Background: a sprayer's mast stands in a 45 mm square socket, welded to the front face of a 30 mm square cross beam. A flat foot plate steadies the socket, and this piece holds up the plate's outer edge.

Requirements, from the beam's front face and top:
- The foot plate is 3 mm thick, lies on top of the beam and reaches 92 mm forward of its face.
- The plate's outer edge is 55 mm outboard of the socket's axis; the socket's outer face is at 22.5 mm.
- The piece is welded to beam and plate.
- A push on the mast puts up to 200 N m, fore and aft, into socket, plate and this piece together.
- Used outdoors. Twenty a year.

The plate alone is only 3 mm thick and would flex, so its outer edge needs a stiff cantilever under it. I use 30 × 30 × 2 square tube in S235. It is as tall as the beam, so the plate lies flat across both without packing.

Sawn square to 92 mm, it runs from the beam's face to the plate's front edge. With its outer side flush with the plate, its inner side stands 2.5 mm clear of the socket, and small errors in the socket's position do no harm.

If it had to take the whole 200 N m alone, the bending stress at the beam would be 200,000 / 1,865 = 107 MPa, well under the steel's 235. It needs no holes or mitres.

The part in CadQuery (millimetres):

```python
"""Foot tube. z runs forward from the beam's front face, along the tube's middle, 15 below the beam's top."""

import cadquery as cq

TUBE, WALL = 30, 2
TUBE_INNER_R = 1
FOOT_L = 122


def tube(length, w=TUBE, h=TUBE, wall=WALL):
    """Steel tube along z."""
    outer = (
        cq.Workplane("XY")
        .rect(w, h)
        .extrude(length)
        .edges("|Z")
        .fillet(TUBE_INNER_R + wall)
    )
    inner = (
        cq.Workplane("XY")
        .rect(w - 2 * wall, h - 2 * wall)
        .extrude(length)
        .edges("|Z")
        .fillet(TUBE_INNER_R)
    )
    return outer.cut(inner)


def make_foot_tube():
    return tube(FOOT_L - TUBE)


result = make_foot_tube()
```
